We need the pinion that drives the output gear of a small, strong steering servo. Heights are from the pinion's free end.

- It turns on a fixed, hardened pin of Ø2.5 mm. Play on the pin should be about 0.02 mm, because it shows at the steering arm.
- Output gear: 33 teeth, module 0.5, 20°, shift -0.4, centre distance 10.75 mm, face from 0 to 4.5 mm. The ratio is 3.3:1.
- A wheel 2.2 mm thick drives it and must be fixed to it from 4.7 to 6.9 mm. The wheel's bore is Ø5.0 with ten keyways, whose floors lie on Ø5.58.
- Stall: 1.4 N m through the wheel, and 4.31 N m at the output gear.
- Space along the pin: 7.0 mm.
- The shop can't grind bores under 3 mm.
- 1,500 a year, running in grease.

Ten teeth give the ratio. Unshifted, so few would be undercut at the root; a shift of +0.4 nearly cures that and thickens them. They carry 4,310 / 8.25 = 522 N at stall, so the steel is 16MnCr5, case-hardened.

The teeth are hobbed over the whole 6.9 mm. For the last 2.2 mm they are turned down from 6.4 to 5.6 mm and ground, and there they press into the wheel's keyways. The same teeth thus carry the torque in and out, with no key or weld. A 0.2 mm chamfer leads them in.

The 2.52 mm bore leaves 0.8 mm of wall under the tooth roots. It is too fine to grind here, so it is reamed to 2.50 mm before hardening and lapped to 2.52 mm after it: hardening can move the bore by a hundredth or more, too much for a play of 0.02 mm. The ground tips are only 0.02 mm tight in the wheel, since a harder press would close the bore onto its pin.

The part in FreeCAD (millimetres):

```python
"""Third pinion."""

from math import acos, cos, degrees, radians, sin, tan
import FreeCAD as App
import Part
from FreeCAD import Vector


class Teeth:
    def __init__(self, module, count, shift, angle, backlash):
        self.module, self.count, self.shift, self.angle, self.backlash = module, count, shift, angle, backlash


PINION3_TEETH = Teeth(0.5, 10, 0.4, 20, 0.02)
WHEEL1_T, WHEEL2_T, WHEEL3_T, OUTPUT_T = 1, 1.2, 2.2, 4.5  # face widths
GAP = 0.2
EDGE = 0.1
DECK = 23.5
WHEEL1_Z = DECK + GAP
WHEEL2_Z = WHEEL1_Z + WHEEL1_T + GAP
OUTPUT_Z = WHEEL2_Z + WHEEL2_T + GAP
WHEEL3_Z = OUTPUT_Z + OUTPUT_T + GAP
TRAIN_TOP = WHEEL3_Z + WHEEL3_T


class Pin:
    def __init__(self, d, length):
        self.d, self.length = d, length


CENTRE_PIN = Pin(2.5, 13.8)
GEAR_PLAY = 0.02


class Stub:
    def __init__(self, teeth, d, length, bore, pin, edge):  # edge: the chamfer at the pinion's other end
        self.teeth, self.d, self.length, self.bore, self.pin, self.edge = teeth, d, length, bore, pin, edge


STUB3 = Stub(PINION3_TEETH, 5.6, WHEEL3_T, 5, CENTRE_PIN, EDGE)
STUB_LEAD = 0.2  # leads the stub's teeth into the keyways
PINION3_L = TRAIN_TOP - OUTPUT_Z


def tip_radius(teeth):
    return teeth.module * (teeth.count / 2 + 1 + teeth.shift)


def root_radius(teeth):
    return teeth.module * (teeth.count / 2 - 1.25 + teeth.shift)


def half_tooth(teeth, radius):
    """Half the angle that an involute tooth fills at that radius."""
    pressure, pitch = radians(teeth.angle), teeth.module * teeth.count / 2
    thick = teeth.module * (radians(90) + 2 * teeth.shift * tan(pressure)) - teeth.backlash
    there = acos(min(1, pitch * cos(pressure) / radius))
    return degrees(thick / (2 * pitch) + tan(pressure) - pressure - tan(there) + there)


def polar(radius, angle):
    return Vector(radius * cos(radians(angle)), radius * sin(radians(angle)), 0)


def spline(points):
    curve = Part.BSplineCurve()
    curve.interpolate(points)
    return curve.toShape()


def tooth_gaps(teeth):
    """All the gaps of a gear whose first tooth points along +x: involute flanks on a round root."""
    root, rim, middle = root_radius(teeth), tip_radius(teeth) + 0.02, 180 / teeth.count
    start = max(root + teeth.module / 4, teeth.module * teeth.count / 2 * cos(radians(teeth.angle)))
    radii = [start + (rim - start) * (k / 4) ** 1.5 for k in range(5)]
    left, right = ([polar(r, middle + side * (middle - half_tooth(teeth, r))) for r in radii] for side in (1, -1))
    gap = Part.Face(Part.Wire([
        spline(right),
        Part.Arc(right[-1], polar(rim, middle), left[-1]).toShape(),
        spline(left[::-1]),
        Part.Arc(left[0], polar(root, middle), right[0]).toShape(),
    ]))
    return [gap.rotated(Vector(0, 0, 0), Vector(0, 0, 1), k * 360 / teeth.count) for k in range(teeth.count)]


def section(points):
    """Half section (radius, height) of a turned piece, to be revolved about z."""
    return Part.Face(Part.makePolygon([Vector(r, 0, z) for r, z in points + points[:1]]))


def broken(points):
    """The same section with a chamfer at each corner (radius, height, size) that gives one."""
    out = []
    for before, corner, after in zip(points[-1:] + points, points, points[1:] + points[:1]):
        here = Vector(corner[0], corner[1], 0)
        spots = [here]
        if len(corner) > 2:
            spots = [here + (Vector(other[0], other[1], 0) - here).normalize() * corner[2] for other in (before, after)]
        out += [(spot.x, spot.y) for spot in spots]
    return out


def pinion_section(stub, length):
    """A pinion with its stub at z = 0."""
    # too fine to grind, the bore is reamed before hardening and lapped to this size after it
    bore, rim = (stub.pin.d + GEAR_PLAY) / 2, tip_radius(stub.teeth)
    return broken([(bore, 0, EDGE), (stub.d / 2, 0, STUB_LEAD), (stub.d / 2, stub.length), (rim, stub.length), (rim, length, stub.edge),
                   (bore, length, EDGE)])


half_section = pinion_section(STUB3, PINION3_L)
teeth = PINION3_TEETH
width = PINION3_L

blank = section(half_section).revolve(Vector(0, 0, 0), Vector(0, 0, 1), 360)
# the seam of the turned faces lies in a tooth gap, so that it splits no tooth
blank = blank.rotated(Vector(0, 0, 0), Vector(0, 0, 1), 180 / teeth.count)
gear = blank.cut([gap.extrude(Vector(0, 0, width)) for gap in tooth_gaps(teeth)])

result = gear
Part.show(result)
```
